At the low bend of a pool cleaner's bumper strap sits a weighted bead, made of two of these pieces closed round the strap. The strap is HDPE, 20 mm wide and 5 mm thick, and narrows to 17.6 mm over a length of 29 mm; there the bead must stay put. The strap's middle runs 13 mm above the pool floor, and the bead rests on the floor. Two steel discs, 24 mm in diameter and 4 mm thick, go inside, one on each side of the strap, and must not show or rattle much. The cleaner's skirt turns 47 mm from the bead's centre. Chlorine and sun; 60,000 pieces a year, closed by hand.

The halves are closed once and never opened, so I cement them, and ASA suits both cement and sun. It is injection moulded, parted at the joint face.

Each half is 34 mm across and 13 mm high, with a large round edge to slide over the floor. A slot 17.7 mm wide and 2.6 mm deep takes half the strap's thickness. The strap's full-width shoulders meet the round outside at both ends, so the bead can't slide along it. In thickness the strap has 0.2 mm of play: two slots 2.5 mm deep would make exactly 5 mm, and a strap moulded 0.1 mm over size would hold the cemented joint open by as much.

The steel disc drops into a 24.3 mm seat and rests on a small ledge 6.7 mm deep, which leaves it 0.2 mm from the strap. Above it the half is hollow, with a 2.5 mm crown. One peg and one hole stand opposite each other, 14.5 mm from the centre. Turned over, the same piece fits itself, so one mould serves both halves.

The model, in CadQuery:

```python
"""Bead shell. Half of the bead; two close round the strap's waist and the ballast."""

import cadquery as cq

JOINT_GAP = 0.1  # for the solvent cement round the peg
WALL = 2.5
PEG_D = 2.2
PEG_H = 2.2
BAND_T = 5
BEAD_D = 34
BEAD_H = 26
WAIST_W = 17.6
BALLAST_D = 24
BALLAST_FLOOR = 6.7


def turned(*profile):
    """A body of revolution about z, from corners (radius, height) or (radius, height, fillet)."""
    corners = [p[:2] for p in profile]
    section = cq.Sketch().polygon(corners + corners[:1])
    for p in profile:
        if len(p) > 2:
            corner = cq.selectors.NearestToPointSelector((p[0], p[1], 0))
            section = section.vertices(corner).fillet(p[2]).reset()
    return cq.Workplane("XZ").placeSketch(section).revolve(360, (0, 0, 0), (0, 1, 0))


seat, floor, peg = BALLAST_D / 2 + 0.15, BALLAST_FLOOR, (BALLAST_D + BEAD_D) / 4

part = turned((0, 0), (BEAD_D / 2, 0), (BEAD_D / 2 - 0.2, BEAD_H / 2, BEAD_H / 2 - 0.6), (0, BEAD_H / 2))
part = part.cut(
    turned((0, 0), (seat + 0.1, 0), (seat, floor), (seat - 1, floor), (seat - 2, BEAD_H / 2 - WALL, 3.5), (0, BEAD_H / 2 - WALL))
)
# The slot is deeper than half the strap, so that a thick strap can't hold the joint open
part = part.cut(cq.Workplane("XY").box(2 * BEAD_D, WAIST_W + 0.1, BAND_T + 0.2))
part = part.union(
    turned((0, -PEG_H), (PEG_D / 2 - 0.1, -PEG_H), (PEG_D / 2, 0), (0, 0)).translate((0, peg, 0))
)
socket_h = PEG_H + 4 * JOINT_GAP
part = part.cut(
    turned((0, 0), (PEG_D / 2 + JOINT_GAP, 0), (PEG_D / 2, socket_h), (0, socket_h)).translate((0, -peg, 0))
)

result = part
```
